Inductive switches on a machine's table report where a sliding carriage is. This part hangs under the carriage and trips them. Distances are along the travel from the inner of two M4 threads in the carriage's underside; the other thread is 12 mm outboard.

- With the carriage at rest, the switches' centres lie 115 and 83 mm inboard and 29 mm outboard.
- They must trip at 44 mm in, 12 mm in and 56 mm out.
- The 83 mm switch must then stay tripped for 35 mm of travel.
- A switch sees a cut edge about 4 mm ahead, and an upward bend about 9 mm ahead.
- The switches' tops are 67 mm below the carriage's underside, and the sensing gap is 2 mm.
- A guide block stands 10 mm to one side of the threads' line.
- No load but its own weight; 80 a year.

The trip points fix the flat foot. Its inner tip must lie 115 − 44 − 4 = 67 mm inboard of the datum thread. Its bent heel must lie 56 − 29 + 9 = 36 mm inboard. That leaves a flat 31 mm long. With the 4 mm by which a switch sees the tip early, the 83 mm switch stays tripped for the 35 mm it needs, and the heel adds more.

A strip bent to a Z does this in one piece: the top lies under the carriage, the web drops, and the foot runs inboard. The height of 65 mm leaves the 2 mm gap. It is laser cut from 4 mm S355, which an inductive switch senses well, and bent at an inside radius of 4 mm.

The width of 16 mm leaves 2 mm to the guide block. Two 4.5 mm holes take the screws.

The model, in FreeCAD:

```python
"""Limit flag. x runs inboard from the middle of the web, z up from the foot's underside; the inner thread is at x = -30, and the carriage's underside at z = 65."""

import FreeCAD as App
import Part
from FreeCAD import Vector

CLEAR = {3: 3.4, 4: 4.5, 5: 5.5, 6: 6.6, 8: 9, 10: 11, 12: 13}
SIDE_H = 80
BLOCK_H = 30
DECK_Z = SIDE_H + BLOCK_H
KEEL_H = 20
KEEL_Z = DECK_Z - KEEL_H
SWITCH_W = 18
SWITCH_GAP = 2
BASE_T = 5
FLAG_T = 4
FLAG_W = 16
FLAG_TOP = 49
FLAG_FOOT = 37
FLAG_HOLES = (-42, -30)
FLAG_H = KEEL_Z - BASE_T - SWITCH_W - SWITCH_GAP


def z_bend(t, width, height, top, foot):
    """Sheet bent to a Z at an inside radius of t: the foot runs to +x on z = 0, the top to -x."""
    points = [(-t / 2, 0), (foot, 0), (foot, t), (t / 2, t), (t / 2, height), (-top, height), (-top, height - t), (-t / 2, height - t)]
    section = Part.makePolygon([Vector(x, width / 2, z) for x, z in points + points[:1]])
    sheet = Part.Face(section).extrude(Vector(0, -width, 0))
    for corner, radius in (((-t / 2, 0), 2 * t), ((t / 2, height), 2 * t), ((t / 2, t), t), ((-t / 2, height - t), t)):
        middle = Vector(corner[0], 0, corner[1])
        edges = [e for e in sheet.Edges if e.CenterOfMass.distanceToPoint(middle) < 0.01]
        sheet = sheet.makeFillet(radius, edges)
    return sheet


flag = z_bend(FLAG_T, FLAG_W, FLAG_H, FLAG_TOP, FLAG_FOOT)
for x in FLAG_HOLES:
    flag = flag.cut(Part.makeCylinder(CLEAR[4] / 2, 3 * FLAG_T, Vector(x, 0, FLAG_H - 2 * FLAG_T)))

result = flag
Part.show(result)
```
